- Folding handle to lift and carry a 3.2 kg drone battery with one hand; allow 100 N for a jerk.
- Datum: middle of the pivot axis. y along the axis, x toward the side it folds to, z up when folded.
- Pivots: 5 mm shoulders from y = ±72.7 to ±82.7, then heads 9 mm across and 4 mm thick. A spring washer on each ends at y = ±75.6 and gives friction.
- Battery top: 114 x 150 mm, its roof at z = 8. Folded, the handle lies flat round it.
- Case rim: upper face at z = -11, out to y = ±80; it can support the folded handle.
- The next battery begins at x = 105.
- Swing: 171 degrees. Outdoors, gloved hands.
- 400 a year.

Folded, the handle goes round the battery's top, so it is a bow 174 mm wide with two arms and a grip. Raised, it leaves 57 mm between grip and roof for a gloved hand.

It is moulded in PC-ABS V0 as a channel with 2.5 mm walls, open below. That keeps walls even and lets the mould open straight, with 0.5 degrees of draft. The grip is 19 mm wide and 15 mm high, rounded on top. 100 N at its middle makes 4.0 N m; over about 530 mm³ that is 7.5 MPa, far below the plastic's strength.

Each eye is 7 mm wide, two walls with a slot between, so there is no thick lump to sink. The arm is cut back outside it for the pivot's head. The 5.3 mm bores are drilled in line afterwards. Two feet, 3.5 mm high, rest on the case's rim when the handle is down.

CAD program (build123d, mm):

```python
"""Battery handle. Turns about y. Its feet lie on the case's rim when it is folded; friction holds it anywhere else."""

import math
from build123d import *

CASE_L = 144
DRAFT = 0.5
RIM_TOP = 5
TOP_L = 150
PIVOT_Z = 16
PIVOT_D = 5
PIVOT_L = 10
NUTSERT_HEAD = 0.8
WAVE_GAP = 0.6
PIVOT_Y = CASE_L / 2 + NUTSERT_HEAD - 0.1
ARM_IN, ARM_OUT, ARM_H = TOP_L / 2 + WAVE_GAP, 87, 15
GRIP_X, GRIP_W, GRIP_CORNER, GRIP_R, HANDLE_WALL = 75, 19, 18, 5, 2.5
EYE_TAIL, EYE_L, EYE_BORE, HANDLE_FOOT = 7, 9, PIVOT_D + 0.3, (45, 14)
SIDES = (-1, 1)
ON_FLOOR = (Align.CENTER, Align.CENTER, Align.MIN)
CUT = Mode.SUBTRACT
Y = Vector(0, 1, 0)


def about(width, middle=0):
    return middle - width / 2, middle + width / 2


def peg(d, start, along, length, mode=Mode.ADD):
    with Locations(Plane(start, z_dir=along)):
        Cylinder(d / 2, length, align=ON_FLOOR, mode=mode)


def drilled(d, start, along, depth):
    peg(d, start, along, depth, CUT)


SLOPE = math.tan(math.radians(DRAFT))


def handle_form(inset, start):
    """The bow with its rounded top, from x = start on: its outside, or with inset = wall its hollow."""
    near, far = about(GRIP_W, GRIP_X)
    half = [(near, ARM_IN - 6), (near - 6, ARM_IN), (-GRIP_X, ARM_IN), (-GRIP_X, ARM_OUT), (far - GRIP_CORNER, ARM_OUT), (far, ARM_OUT - GRIP_CORNER)]
    with BuildPart() as form:
        with BuildSketch(Plane.XY.offset(-ARM_H / 2)) as plan:
            Polygon(*[(x, -y) for x, y in half], *half[::-1], align=None)
            fillet(plan.vertices().filter_by(lambda v: v.X > 0), 8)
            if inset:
                offset(amount=-inset)
        extrude(amount=ARM_H - inset, taper=DRAFT)
        fillet(form.edges().group_by(Axis.Z)[-1].filter_by(lambda e: e.center().X > -GRIP_X / 2), GRIP_R - inset)
        with Locations(Plane((start, 0, 0), z_dir=(-1, 0, SLOPE))):
            Box(4 * ARM_OUT, 4 * ARM_OUT, 2 * GRIP_X, align=ON_FLOOR, mode=CUT)
    return form.part


def handle_outside():
    with BuildPart() as body:
        add(handle_form(0, -EYE_TAIL))
        with BuildSketch(Plane.XY.offset(-ARM_H / 2)):
            with Locations(*[(HANDLE_FOOT[0], s * (ARM_IN + HANDLE_WALL / 2)) for s in SIDES]):
                Rectangle(HANDLE_FOOT[1], HANDLE_WALL)
        extrude(amount=ARM_H / 2 + RIM_TOP - PIVOT_Z, taper=2)
        with BuildSketch(Plane.XY.offset(ARM_H / 2)):  # room for the pivots' heads
            with Locations(*[(EYE_L - 15, s * (PIVOT_Y + PIVOT_L + 5 - SLOPE * ARM_H)) for s in SIDES]):
                Rectangle(30, 10)
        extrude(amount=-ARM_H, taper=DRAFT, mode=CUT)
    return body.part


def handle_room():
    """All that the core forms: the hollow, and a slot in each eye."""
    start, end = HANDLE_WALL - EYE_TAIL, EYE_L + 2 * HANDLE_WALL
    with BuildPart() as room:
        add(handle_form(HANDLE_WALL, EYE_L + HANDLE_WALL))
        with BuildSketch(Plane.XY.offset(-ARM_H / 2)):
            with Locations(*[((start + end) / 2, s * (ARM_IN + PIVOT_Y + PIVOT_L) / 2) for s in SIDES]):
                Rectangle(end - start, 2)
        extrude(amount=ARM_H - GRIP_R + 1, taper=DRAFT)
    return room.part


with BuildPart() as handle:
    add(handle_outside())
    add(handle_room(), mode=CUT)
    drilled(EYE_BORE, (0, ARM_OUT, 0), -Y, 2 * ARM_OUT)

result = handle.part
```
